In a prosthetic wrist, a hollow stem turns inside two flanged plastic bushes. This part sits behind the rear bush, turns with the stem and is drawn forward, so that its face rubs on the bush's flange and makes half of the wrist's friction.

Requirements, measured from that rubbing plane on the wrist axis:
- Rubbing ring on the bush: 31 to 38 mm across.
- The stem's end stands 0.4 mm in front of the plane. That gap is the allowance for wear and must stay open.
- Four M3 screws come through the stem on a 12.2 mm radius, at 45 degrees to the hand's axes. Each pulls with 110 N, and their tips reach 4.35 mm behind the plane.
- A cable plug, 11.8 x 1.9 mm, has to pass through the middle.
- Damp, sweaty air; no lubricant.
- Yearly need: 100.

Everything asked for lies in one flat profile, so the part is a laser-cut disc with four tapped holes. It needs no step, because the stem already ends short of the rubbing plane.

The disc is 38 mm across, to cover the whole flange, and 4 mm thick, which the M3 screws fill with thread. The 18 mm bore passes the plug and leaves 1.7 mm beside each thread.

The screws pull about 5 mm inside the rubbing ring's mean radius, so the disc tends to dish. That gives 440 × 5 / 2π = 350 N mm across a section 7 mm wide (less a screw hole) and 4 mm thick: 19 MPa. 7075-T6 takes that easily and holds small threads well. Anodising gives the plastic a hard face to rub on and keeps sweat off the metal.

The part in CadQuery (millimetres):

```python
"""Wrist retainer."""

import math
import cadquery as cq

FRICTION_D = 38
RETAINER_T, RETAINER_BORE, RETAINER_SCREW_R = 4, 18, 12.2


def polar(r, angle):
    return r * math.cos(math.radians(angle)), r * math.sin(math.radians(angle))


RETAINER_SCREWS = [polar(RETAINER_SCREW_R, 45 + 90 * k) for k in range(4)]

result = (
    cq.Workplane("XY")
    .circle(FRICTION_D / 2)
    .circle(RETAINER_BORE / 2)
    .extrude(RETAINER_T)
    .cut(
        cq.Workplane("XY")
        .pushPoints(RETAINER_SCREWS)
        .circle(3 / 2)  # M3
        .extrude(RETAINER_T)
    )
)
```
